Disposable tips are rammed onto this part with up to 50 N, and it is also the cylinder of a hand pipette. From the handle's foot, upwards positive: the tips need an end at -93 mm that is 6.8 mm across and widens 0.07 mm per mm for 13 mm; an M19 x 1 thread in the body starts at a flat face at 10 mm, inside a 22 mm opening; a 9.25 mm piston comes down to -8.5 mm, its 5.2 mm return spring stands at -53 mm, and its lip seal has its heel at 8.6 mm under a 15.5 mm bush pressed down with 9 N. An ejector sleeve slides 12 mm down outside and needs guiding; at rest it is 8.1 mm wide inside at -82.5, 9.8 at -20.5, 15.8 at -13.3 and 16.2 at its top at 6.5 mm. It is unscrewed for washing, bears vapour and 121 °C steam, and 100,000 are made a year.

Vapour and steam point to PVDF. Tip taper and seal recess must be free of seams, so the part is injection moulded along its axis, parted and gated at its flange.

- **Thrust:** a 21 mm flange, 3 mm thick, bears on the body's face, so the thread doesn't carry the 50 N. At the end, walls of 1.7 mm leave 27 mm² and 1.8 MPa.
- **Hexagon:** 14 mm across flats, reaching 8 mm out of the handle for a spanner. Its rounded corners also guide the sleeve; with the sleeve 12 mm down they still overlap by 2.5 mm.
- **Inside, from the end:** an air passage from 3.4 mm, a ledge for the spring, a close bore of 5.5 to 6.2 mm that keeps the spring straight, and a cylinder of 9.6 to 10 mm that the piston doesn't touch, so draft does no harm.
- **Seal recess:** 15.6 mm, parallel for the lowest 3 mm, then opening by only 0.1 mm over the next 4.4 mm, so the seal's lip keeps its press.

The part in CadQuery (millimetres):

```python
"""Tip cone."""

from math import cos, radians, tan
import cadquery as cq

DRAFT = 0.55
CONE_END, TIP_D, TIP_TAPER, TIP_LENGTH = -93, 6.8, 0.07, 13
CONE_THREAD, CONE_TOP, CONE_FLANGE, CONE_HEX, CONE_BORE = 19, 17, 7, 14, 15.6  # M19 x 1
CYLINDER_D, CYLINDER_END, RETURN_SEAT, HEX_END = 9.8, -12.5, -53, -8
SEAL_FLOOR = 8.6
BODY_FOOT = 10


def taper(length):
    """What draft adds to a diameter over this length."""
    return 2 * length * tan(radians(DRAFT))


def turned(*outline):
    """Revolves an outline about the axis; a corner is (diameter, z)."""
    return (
        cq.Workplane("XZ")
        .polyline([(d / 2, z) for d, z in outline])
        .close()
        .revolve(360, (0, 0, 0), (0, 1, 0))
    )


# the hexagon reaches out of the handle for the spanner, and guides the sleeve over its whole stroke
hexagon = (
    cq.Workplane("XY", origin=(0, 0, CONE_FLANGE))
    .polygon(6, (CONE_HEX + taper(CONE_FLANGE)) / cos(radians(30)))
    .workplane(offset=HEX_END - 3 - CONE_FLANGE)
    .polygon(6, (CONE_HEX + taper(HEX_END - 3)) / cos(radians(30)))
    .loft()
    .intersect(
        turned((0, HEX_END - 2.5), (12.6, HEX_END - 2.5), (15.6 - taper(CONE_FLANGE - HEX_END), HEX_END),
               (15.6, CONE_FLANGE), (0, CONE_FLANGE))
    )
)

body = (
    turned((0, CONE_END), (TIP_D, CONE_END), (TIP_D + TIP_TAPER * TIP_LENGTH, CONE_END + TIP_LENGTH), (9.2, -20.5), (13, -13), (13.4, CONE_FLANGE),
           (21, CONE_FLANGE), (21, BODY_FOOT), (CONE_THREAD, BODY_FOOT), (CONE_THREAD, CONE_TOP - 0.6), (CONE_THREAD - 1.2, CONE_TOP), (0, CONE_TOP))
    .faces("<Z")
    .edges()
    .fillet(0.6)
)

# air passage, seat of the return spring, cylinder, recess for the seal
bore = (
    turned((0, CONE_END), (3.4, CONE_END), (3.4 + taper(RETURN_SEAT - CONE_END), RETURN_SEAT), (5.5, RETURN_SEAT), (6.2, -18), (CYLINDER_D - 0.2, CYLINDER_END),
           (CYLINDER_D + 0.2, SEAL_FLOOR), (CONE_BORE, SEAL_FLOOR), (CONE_BORE, SEAL_FLOOR + 3), (CONE_BORE + 0.1, CONE_TOP - 1), (CONE_BORE + 0.7, CONE_TOP), (0, CONE_TOP))
    .edges("%CIRCLE")
    .filter(lambda e: abs(e.Center().z - SEAL_FLOOR) < 0.01 and e.radius() > CYLINDER_D / 2 + 1)
    .fillet(0.2)
)

result = hexagon.union(body).cut(bore)
```
